Design a bee that hangs loosely on a toy robot's leg, with a head and feelers that a child recognises. One per toy, 60,000 a year.

From the leg's axis: the rod is 8.5 mm thick, the bee is dropped over a collar of 11.2 mm, and it must not pass the next one of 14.4 mm. It normally lies on another loose figure, but must also rest well on that collar if the two are put on in the other order. Stay within 22 mm of the axis, or it meets the figures on the other leg.

Anything that sticks out will be gripped: expect a twist of 0.34 N m and a pull of 90 N across it. It is for toddlers, so no sharp tips, and nothing may break off.

The feelers decide this one. Thin stalks with knobs would look right and snap off, so each feeler is an oval knob of 6.8 × 4.4 mm on a waist hardly thinner, 6.2 × 4 mm. The twist gives 16 × 340 / (π × 6.2 × 4²) = 17.5 MPa. Pulled across at its tip, 4.4 mm from the head, it sees about 41 MPa. That is near the yield of ABS, so it must be tested. The tips end 21 mm from the axis.

The head is a 4.3 mm plate with well-rounded edges. Wings and tail are 5.4 mm thick at a rounded rim, with fields sunk to a 1.2 mm web and a vein in each, so that they cool evenly.

The 11.6 mm bore clears the upper collar only. A bead round it can rest on the lower one. The bee is moulded flat, parted through its middle.

CAD program (CadQuery, mm):

```python
"""Bee ring. It looks along -Y."""

import math

import cadquery as cq

LEAD_IN = 0.4  # the chamfer at the bore's two mouths
LOW_COLLAR_R = 7.2
RING_T, RING_WEB, RING_RIM, RING_EDGE, RING_BORE_R, RING_HUB_R, RING_HUB_T = 5.4, 1.2, 1.9, 1.5, 5.8, 8.8, 4
RING_BEAD_R, RING_GROOVE, RING_RECESS_R = 6.6, 0.4, LOW_COLLAR_R + 0.5  # a ring rests on its bead, with the leg's collar loose in its recess
VEIN_W = 1
VEIN_H = 0.8
BEE_WING, BEE_TAIL, BEE_HEAD, BEE_FEELER = (11.3, 7.2, 8.4), (12.8, 5.6, 8), (10.2, 9.5, 5.6), (18.8, 17)
BEE_HEAD_T, FEELER_W, FEELER_T, FEELER_WAIST_T = 4.3, 6.8, 4.4, 4  # the toy test's 0.34 N m twists a waist with 18 MPa
SIDES = (-1, 1)


def lathe(points):
    """A solid about Z from (radius, height) corners."""
    return cq.Workplane("XZ").polyline(points).close().revolve(360, (0, 0, 0), (0, 1, 0))


def pad(outline, height, edge):
    """A drafted block on z = 0 with a rounded top edge."""
    return cq.Workplane("XY").add(outline).toPending().extrude(height, taper=1).faces(">Z").edges().fillet(edge)


def ring(outline, fields, veins):
    """A flat figure about z = 0 with a rounded rim, sunk fields with low veins on both faces, and a hub that hangs loosely on a leg."""
    part = pad(outline, RING_T / 2, RING_EDGE)
    sunk = fields.cut(cq.Workplane("XY").circle(RING_HUB_R).extrude(-1))
    for field in sunk.faces(">Z").wires().vals():
        pocket = cq.Workplane("XY").add(blended(field, -0.5)).toPending().extrude(RING_T)
        part = part.cut(pocket.translate((0, 0, RING_WEB / 2)))
    part = part.union(veins)
    face = RING_HUB_T / 2
    part = part.cut(lathe([
        (0, 0), (RING_BORE_R, 0),
        (RING_BORE_R + 0.03 * (1 - LEAD_IN / face), face - LEAD_IN), (RING_BORE_R + 0.03 + LEAD_IN, face),
        (RING_BEAD_R, face), (RING_BEAD_R + 0.1, face - RING_GROOVE), (RING_RECESS_R, face - RING_GROOVE),
        (RING_RECESS_R + 0.6, RING_T), (0, RING_T),
    ]))
    return part.mirror("XY", union=True)


def blended(wire, radius):
    """The outline with its inside corners rounded, or with a negative radius its outside corners."""
    return wire.offset2D(radius)[0].offset2D(-radius)[0]


def feeler():
    """An oval knob about the origin, on a stalk along +Y that is hardly thinner than the knob."""
    r, root = FEELER_T / 2, (BEE_HEAD_T / 2 - 0.05, FEELER_T + 1)
    knob = (
        cq.Workplane("XY")
        .moveTo(0, -r)
        .threePointArc((r * math.sqrt(0.5), -r * math.sqrt(0.5)), (r, 0))
        .spline([(FEELER_WAIST_T / 2, r - 0.4), root], tangents=[(0, 1)] * 3, includeCurrent=True)
        .lineTo(0, root[1])
        .close()
        .revolve(360, (0, 0, 0), (0, 1, 0))
    )
    widen = cq.Matrix([[FEELER_W / FEELER_T, 0, 0, 0], [0, 1, 0, 0], [0, 0, 1, 0]])
    return cq.Workplane(obj=knob.val().transformGeometry(widen))


lobes = [((s * BEE_WING[0], 0), *BEE_WING[1:]) for s in SIDES] + [((0, BEE_TAIL[0]), *BEE_TAIL[1:])]

# plates with their top faces on z = 0
outline = cq.Workplane("XY").circle(RING_HUB_R + 1.5).extrude(-1)
fields = cq.Workplane("XY")
for centre, a, b in lobes:
    outline = outline.union(cq.Workplane("XY").moveTo(*centre).slot2D(2 * b, 2 * a, 90).extrude(-1))
    fields = fields.moveTo(*centre).slot2D(2 * (b - RING_RIM), 2 * (a - RING_RIM), 90)
fields = fields.extrude(-1)

head = (
    cq.Workplane("XY")
    .moveTo(0, -BEE_HEAD[0])
    .slot2D(2 * BEE_HEAD[1], 2 * BEE_HEAD[2])
    .extrude(BEE_HEAD_T / 2, both=True)
    .faces("|Z")
    .edges()
    .fillet(2)
    .cut(cq.Workplane("XY").circle(RING_HUB_R).extrude(RING_T / 2, both=True))
)
far, angle = BEE_FEELER
for s in SIDES:
    head = head.union(feeler().translate((0, -far, 0)).rotate((0, 0, 0), (0, 0, 1), s * angle))

veins = (
    cq.Workplane("XY")
    .pushPoints([(0, BEE_TAIL[0] + 1)] + [(s * BEE_WING[0], 0) for s in SIDES])
    .slot2D(2 * BEE_TAIL[1] - RING_RIM, VEIN_W)
    .extrude(RING_WEB / 2 + VEIN_H)
)

result = ring(blended(outline.faces(">Z").wires().val(), 0.8), fields, veins).union(head)
```
